- Closes a servo's gearbox, holds the upper ends of its shafts, and hangs the servo in a panel.
- Datum: centre of the lower joint, z up, y lengthwise.
- Plate below: 65 x 30, R2, with an eight-sided spigot 26.32 x 61.32, 1.6 high, and an 0.8 mm O-ring round it. Four M2.5 screws at (±11.6, ±29.1) reach z 6.7.
- Output at y 17.5: gear 25.8 across, up to z 10.6; bearing 22 x 7, top at z 21.6; above it an O-ring 8 x 0.8 on the 7.99 shaft; a lever turns from z 23.6 up.
- Two pressed pin seats stand on a face at z 15.15: 5.5 across at y 1.1, 4.5 at y -13.3, each 2.5 long. Gears 23.5 across turn below.
- Panel: face at z 5.2, opening 66 x 31, four 5.6 bushes on 75 x 18.
- Loads: 1,060 N on the bearing; 484 N sideways on the lever, up to z 30.2.
- Splashed with mud; 1,500 a year; keep it light.

Bearing and pin seats set the gear centres, so all three are bored in one set-up from below, together with the room. The deck is milled in a second. 6061-T6, anodised, suits the wet and the quantity.

The seal's groove ends at z 22.8, but the deck lies at 22.4. A boss 1 mm high round the shaft closes it over, and still clears the lever by 0.2 mm. The bearing's shoulder is relieved to 15 mm, so it touches the outer ring only.

Between the ceiling and the deck there are 7.25 mm of metal. Two pockets thin this to a 1.5 mm roof and leave a 9 mm rib for the pin seats; they save about 6 g. A third lies under the lower shoulder.

The flanges are 4 mm thick and 82 mm over both, with R0.5 at their upper roots. The bushes sit 5 mm out from the wall, so bending stays near 40 MPa. The screws hold in 6.7 mm of thread.

CAD program (CadQuery, mm):

```python
"""Gear cover."""

import math
import cadquery as cq

CASE_L, CASE_W, CASE_H = 65, 30, 58.4
CORNER_R = 2
EDGE = 0.5  # chamfer of the top edges of deck and shoulder
LEAD_IN = 0.3  # chamfer of the bearing's seat
BOTTOM_H, MIDDLE_H, PLATE_H = 8.5, 22.5, 5
MIDDLE_Z = BOTTOM_H
PLATE_Z = MIDDLE_Z + MIDDLE_H
COVER_Z = PLATE_Z + PLATE_H
COVER_H = CASE_H - COVER_Z
OUTPUT_Y = 17.5
ROOM_W, ROOM_R = 26.4, 5.2  # eight-sided room inside the covers
REBATE_W = 1
REBATE_H = 0.6
SCREW_X = 11.6
SCREW_Y = 29.1
CASE_SCREWS = [(i * SCREW_X, j * SCREW_Y) for j in (-1, 1) for i in (-1, 1)]
M2_5_D, M2_5_CORE = 2.5, 2.05
PINION_1_WIDTH = 4
MODULE_2, PINION_2_TEETH, WHEEL_3_TEETH = 0.6, 10, 38
MODULE_3, PINION_3_TEETH, OUTPUT_WHEEL_TEETH = 0.8, 10, 31
PINION_3_WIDTH = 10.9
MIDDLE_BUSH_D, END_BUSH_D = 5.5, 4.5
BUSH_L, BUSH_FLANGE_T = 2.5, 0.5
BUSH_HOLE, REAM_STOCK = 3, 0.2  # depth of a pin seat's blind hole, and what its drill leaves
SHIM_T = 0.2  # DIN 988
THRUST_PLAY = 0.05


def centres(module, pinion_teeth, wheel_teeth):
    return module * (pinion_teeth + wheel_teeth) / 2


MIDDLE_Y = OUTPUT_Y - centres(MODULE_3, PINION_3_TEETH, OUTPUT_WHEEL_TEETH)
END_Y = MIDDLE_Y - centres(MODULE_2, PINION_2_TEETH, WHEEL_3_TEETH)
PINS = [(MIDDLE_BUSH_D, MIDDLE_Y), (END_BUSH_D, END_Y)]
UPPER_BEARING_D, UPPER_BEARING_ROOM = 22, 15  # room: a seat's shoulder touches the outer ring only
RING_ROOM_H = 0.2
BEARING_PRESS = 0.01
UPPER_SEAT_D = UPPER_BEARING_D - BEARING_PRESS
RIB_TOP = 3.6
RIB_W = 9
FLANGE_L, FLANGE_UP, FLANGE_T = 82, 5.2, 4
MOUNT_L, MOUNT_W, MOUNT_D, MOUNT_SLOT = 75, 18, 5.6, 2.6
MOUNTS = [(i * MOUNT_W / 2, j * MOUNT_L / 2) for j in (-1, 1) for i in (-1, 1)]
DECK_H, STEP_Y, TONGUE_Y, TONGUE_R = 3, -19, -18, 9
SHOULDER = COVER_H - DECK_H
BOSS_D, BOSS_H = 16.8, 1
BREAK = 0.2  # chamfer of the flanges and of the pin seats' holes
RUN_OUT = 1.2  # a chamfer ends so far before a wall
BLEND = 0.5  # at the foot of the deck's step and at the flanges' roots
ROOF_T = 1.5
RELIEF_W, RELIEF_L, RELIEF_R = 8.4, 24.5, 3.2  # pockets beside the rib
RELIEFS = [(i * (RIB_W + RELIEF_W) / 2, STEP_Y + ROOF_T + RELIEF_L / 2) for i in (-1, 1)]
END_RELIEF_W, END_RELIEF_L = 18, 9.5  # pocket under the shoulder
BEARING_TOP, SEAL_SEAT_D, SEAL_SEAT_H, SHAFT_HOLE_D = 21.6, 9.3, 1.2, 8.2
COVER_THREAD, COVER_DRILL = 7.6, 9.5
RIB_Z = PLATE_Z + RIB_TOP
GEAR_1_Z = RIB_Z + BUSH_FLANGE_T + THRUST_PLAY
PINION_3_Z = GEAR_1_Z + PINION_1_WIDTH + SHIM_T + 2 * THRUST_PLAY
TRAIN_TOP = PINION_3_Z + PINION_3_WIDTH
CEILING_Z = TRAIN_TOP + SHIM_T + 2 * THRUST_PLAY + BUSH_FLANGE_T
CEILING = CEILING_Z - COVER_Z


def rounded(width, length, height, radius, origin):
    """A block with rounded upright edges, standing on its origin."""
    return cq.Workplane("XY", origin=origin).rect(width, length).extrude(height).edges("|Z").fillet(radius)


def case(z, height, length=CASE_L):
    return rounded(CASE_W, length, height, CORNER_R, (0, 0, z))


def octagon(width, height):
    """Room or rebate: it passes inside the case screws, and its far end is centred on the output."""
    return (
        cq.Workplane("XY")
        .rect(width, 2 * OUTPUT_Y + width)
        .extrude(height)
        .edges("|Z")
        .chamfer(width / 2 * (1 - math.tan(math.radians(22.5))))
        .edges("|Z")
        .fillet(ROOM_R + (width - ROOM_W) / 2)
    )


def bore(d, height):
    """A cylinder on the output's axis, from z = 0 up."""
    return cq.Workplane("XY", origin=(0, OUTPUT_Y, 0)).circle(d / 2).extrude(height)


def turned(points):
    return cq.Workplane("XZ").polyline(points).close().revolve(360, (0, 0, 0), (0, 1, 0))


def tapped(d, core, depth, drill_depth, point=140):
    """A blind tapped hole from z = 0 up, with its drill point."""
    return turned([
        (0, 0),
        (d / 2, 0),
        (d / 2, depth),
        (core / 2, depth),
        (core / 2, drill_depth),
        (0, drill_depth + core / 2 / math.tan(math.radians(point / 2))),
    ])


def bush_hole(bush_d, reamed=BUSH_L):
    """Flat-bottomed hole for a pin seat, reamed as deep as the seat reaches."""
    drill_d = bush_d - REAM_STOCK
    return turned([
        (0, 0),
        (bush_d / 2 + BREAK, 0),
        (bush_d / 2, BREAK),
        (bush_d / 2, reamed),
        (drill_d / 2, reamed),
        (drill_d / 2, BUSH_HOLE),
        (0, BUSH_HOLE),
    ])


def flange():
    return (
        case(FLANGE_UP, FLANGE_T, FLANGE_L)
        .pushPoints(MOUNTS)
        .circle(MOUNT_D / 2)
        .cutBlind(FLANGE_T)
        .rarray(MOUNT_W, FLANGE_L, 2, 2)
        .rect(MOUNT_SLOT, FLANGE_L - MOUNT_L)
        .cutBlind(FLANGE_T)
        .faces("|Z")
        .edges()
        .chamfer(BREAK)
    )


def deck(z, height):
    """The raised deck, with its tongue toward -y."""
    tongue = cq.Workplane("XY", origin=(0, TONGUE_Y, z)).circle(TONGUE_R).extrude(height)
    return (
        rounded(CASE_W, CASE_L / 2 - STEP_Y, height, CORNER_R, (0, (STEP_Y + CASE_L / 2) / 2, z))
        .union(tongue)
        .edges("|Z")
        .filter(lambda e: abs(e.Center().x) < TONGUE_R - 1e-4)
        .fillet(CORNER_R)
    )


def blend(storey, floor, z):
    """The fillet at the foot of a storey, as far as the floor that it stands on reaches."""
    foot = cq.Workplane("XY", origin=(0, 0, z)).rect(2 * CASE_W, 2 * CASE_L).extrude(-BLEND).union(storey)
    ground = sorted(foot.faces("|Z").vals(), key=lambda f: f.Center().z)[1]
    return foot.newObject(ground.innerWires()[0].Edges()).fillet(BLEND).intersect(floor)


cover = (
    case(0, SHOULDER).faces(">Z").edges().chamfer(EDGE)
    .union(deck(0, COVER_H).faces(">Z").edges().chamfer(EDGE))
    .union(flange())
)
cover = cover.union(
    cq.Workplane("XY", origin=(0, STEP_Y - RUN_OUT, 0))
    .box(CASE_W, 2 * CORNER_R, SHOULDER, centered=(True, False, False))
)
cover = cover.union(
    cq.Workplane("XY", origin=(0, 0, FLANGE_UP))
    .box(CASE_W, CASE_L + 2 * RUN_OUT, FLANGE_T, centered=(True, True, False))
)
cover = cover.union(blend(deck(SHOULDER, 2 * BLEND), case(SHOULDER, BLEND), SHOULDER))
FLANGE_TOP = FLANGE_UP + FLANGE_T
cover = cover.union(blend(case(FLANGE_TOP, 2 * BLEND), case(FLANGE_TOP, BLEND, FLANGE_L), FLANGE_TOP))

boss = (
    cq.Workplane("XY", origin=(0, OUTPUT_Y, SHOULDER))
    .circle(BOSS_D / 2)
    .extrude(DECK_H + BOSS_H)
    .faces(">Z")
    .edges()
    .fillet(BOSS_H)
)
cover = cover.union(boss)

cover = cover.cut(octagon(ROOM_W, CEILING)).cut(octagon(ROOM_W + 2 * REBATE_W, REBATE_H))
for x, y in RELIEFS:
    cover = cover.cut(rounded(RELIEF_W, RELIEF_L, COVER_H - ROOF_T - CEILING, RELIEF_R, (x, y, CEILING)))
cover = cover.cut(
    rounded(
        END_RELIEF_W,
        END_RELIEF_L,
        SHOULDER - ROOF_T - CEILING,
        RELIEF_R,
        (0, STEP_Y - END_RELIEF_L / 2, CEILING),
    )
)

cover = (
    cover.cut(bore(UPPER_SEAT_D, BEARING_TOP))
    .cut(bore(UPPER_BEARING_ROOM, BEARING_TOP + RING_ROOM_H))
    .cut(bore(SEAL_SEAT_D, BEARING_TOP + SEAL_SEAT_H))
    .cut(bore(SHAFT_HOLE_D, CASE_H))
)
cover = (
    cover.edges("%CIRCLE")
    .filter(lambda e: abs(e.Center().z - CEILING) < 1e-4 and abs(2 * e.radius() - UPPER_SEAT_D) < 1e-4)
    .chamfer(LEAD_IN)
)

for bush_d, y in PINS:
    cover = cover.cut(bush_hole(bush_d).translate((0, y, CEILING)))
for x, y in CASE_SCREWS:
    cover = cover.cut(tapped(M2_5_D, M2_5_CORE, COVER_THREAD, COVER_DRILL).translate((x, y, 0)))

result = cover
```
